Needed: the moving element of a small relief valve that guards a tractor's brake circuit.
- It shuts a sharp-edged 3 mm hole in a flat, hardened seat. Datum: the seat's face.
- It moves in a 7.14 mm bore. Oil must leave through 3 mm side holes centred at 2.5 mm; a 2 mm side hole at 11 mm drains the spring's space.
- Spring: 5.9 mm outside, 4.3 mm inside, 19.7 mm free, 3.7 N/mm. Its far end stands at 21.5 mm.
- A fixed 3 mm rod ends at 14 mm. The adjuster can bring spring end and rod 0.5 mm nearer.
- It must open at 35 bar. If another valve fails it must pass 15 L/min, with a gap no smaller than the 3 mm hole even at the tightest setting.
- Mineral oil, -20 to 100 °C.
- 3,000 pieces a year.

A cone that closes on a sharp edge thousands of times must be hard and true, so the poppet is 100Cr6, turned, hardened, and ground on cone and guide.

35 bar on 7.07 mm² is 25 N. The spring gives that when squeezed 6.7 mm, to 13 mm, so its seat on the poppet lies at 21.5 - 13 = 8.5 mm.

The 90 degree cone touches the hole's edge at 3 mm. Behind it a 5 mm neck leaves room for oil to reach the side holes. The guide starts at 4.5 mm, just past them, and is 7.04 mm across and 4 mm long.

A cone 4 mm wide at its foot and 0.5 mm high centres the spring. A 3 mm stem goes on to 12 mm and meets the rod after 2 mm of lift, or 1.5 mm at the tightest setting. At 1.5 mm the gap round the cone is π x 1.06 x 2.25 = 7.5 mm², still more than the hole's 7.07 mm².

CAD program (OpenSCAD, mm):

```openscad
// Relief poppet.

$fn = 96;

PLAY = 0.05;
RELIEF_BORE = 7.14;
ORIFICE = 3;
POPPET_NECK = 4.5;
POPPET_GUIDE = 8.5;
POPPET_LENGTH = 12;
RELIEF_STEM_D = 3;

guide = RELIEF_BORE - 2 * PLAY;

// A round piece, from the (diameter, z) points of half its section.
module turned(points) {
    rotate_extrude()
        polygon([for (p = points) [p[0] / 2, p[1]]]);
}

// its cone meets the seat at z = 0
turned([
    [0, -1],
    [ORIFICE - 2, -1],
    [ORIFICE + 2, 1],
    [ORIFICE + 2, POPPET_NECK],
    [guide, POPPET_NECK],
    [guide, POPPET_GUIDE],
    [RELIEF_STEM_D + 1, POPPET_GUIDE],
    [RELIEF_STEM_D, POPPET_GUIDE + 0.5],
    [RELIEF_STEM_D, POPPET_LENGTH],
    [0, POPPET_LENGTH]
]);
```
